- Turns air pressure into rod force, in both directions, in a 38.1 mm H8 bore at up to 17.2 bar.
- Datum: the face against the rod's 15.875 mm shoulder.
- Rod: pilot 11.46 × 6 mm, then 7/16-20 UNF, ending 25 mm from the datum. The joint is tightened to 20 N m with adhesive.
- End bumpers: washers of 20 × 32 mm, their faces 127 mm apart. The stroke between them is 101.6 mm. Each stop brings 13 kN.
- To carry: two U-cups, 1-1/4 × 1-1/2 in and 3.4 mm high; a split guide band, 9.5 mm wide and 1.55 mm thick; two half-ring magnets, 25 × 34.6 × 6.2 mm, midway along.
- The magnets must be sensed from outside.
- 1,200 a year.

The bumpers' spacing less the stroke fixes the length at 25.4 mm. Everything else has to fit into that. The magnets lie in a deep groove at the middle with the guide band over them, so the two share one place. A U-cup groove, 4 mm wide, sits 2 mm from each end.

I turn it from 6061-T6, which is light and does not shunt the magnets' field as steel would. Grooves, pilot and thread are cut in one chucking, so they run true to each other. The body is 37.6 mm across and stays off the bore.

The pilot bore is only 11.5 mm, which leaves the rod's shoulder 83 mm² of seat, or 157 MPa at 13 kN. Two 3 mm holes in the back take a pin spanner.

CAD program (CadQuery, mm):

```python
"""Piston. The rod's shoulder seats on z = 0."""

import cadquery as cq

INCH = 25.4
BORE = 1.5 * INCH
LEAD_IN = 0.5
ROD_THREAD = 7 / 16 * INCH
PISTON_D, PISTON_L = 37.6, INCH
PISTON_LAND = 2
CUP_SECTION = INCH / 8
CUP_GROOVE_W = 4
BAND_T = 1.55
BAND_PLAY = 0.1
BAND_AT = PISTON_L / 2  # band and magnet; at each end of the stroke the magnet lies under a switch
BAND_GROOVE_D, BAND_GROOVE_W = BORE - BAND_PLAY - 2 * BAND_T, 9.8
MAGNET_GROOVE_D, MAGNET_GROOVE_W = 25, 6.4
PILOT_BORE, PILOT_BORE_DEPTH, PILOT_EDGE = 11.5, 6.5, 0.3  # just clears the thread, which leaves the rod's shoulder a seat of 83 mm2
SPANNER_HOLE, SPANNER_DEPTH, SPANNER_SPAN = 3, 4, 17  # inside the bumper's bore
SPANNER_SPOTS = [(side * SPANNER_SPAN / 2, 0) for side in (1, -1)]


def turned(points):
    """Revolves the outline of (diameter, z) points about z."""
    outline = cq.Workplane("XZ").polyline([(d / 2, z) for d, z in points]).close()
    return outline.revolve(360, (0, 0, 0), (0, 1, 0))


def ring(inner, outer, z, width):
    return cq.Workplane("XY", origin=(0, 0, z)).circle(outer / 2).circle(inner / 2).extrude(width)


PISTON_CUP_D = BORE - 2 * CUP_SECTION
PISTON_GROOVES = [(PISTON_CUP_D, -PISTON_LAND - CUP_GROOVE_W, CUP_GROOVE_W),  # root diameter, z of the wall nearer the back, width
                  (BAND_GROOVE_D, -BAND_AT - BAND_GROOVE_W / 2, BAND_GROOVE_W),
                  (MAGNET_GROOVE_D, -BAND_AT - MAGNET_GROOVE_W / 2, MAGNET_GROOVE_W),
                  (PISTON_CUP_D, PISTON_LAND - PISTON_L, CUP_GROOVE_W)]

piston = turned([(PILOT_BORE + 2 * PILOT_EDGE, 0), (PISTON_D - 2 * LEAD_IN, 0), (PISTON_D, -LEAD_IN), (PISTON_D, LEAD_IN - PISTON_L),
                 (PISTON_D - 2 * LEAD_IN, -PISTON_L), (ROD_THREAD, -PISTON_L), (ROD_THREAD, -PILOT_BORE_DEPTH),
                 (PILOT_BORE, -PILOT_BORE_DEPTH), (PILOT_BORE, -PILOT_EDGE)])
for root, z, width in PISTON_GROOVES:
    piston = piston.cut(ring(root, BORE, z, width))

spanner_holes = (
    cq.Workplane("XY", origin=(0, 0, -PISTON_L))
    .pushPoints(SPANNER_SPOTS)
    .circle(SPANNER_HOLE / 2)
    .extrude(SPANNER_DEPTH)
)

result = piston.cut(spanner_holes)
```
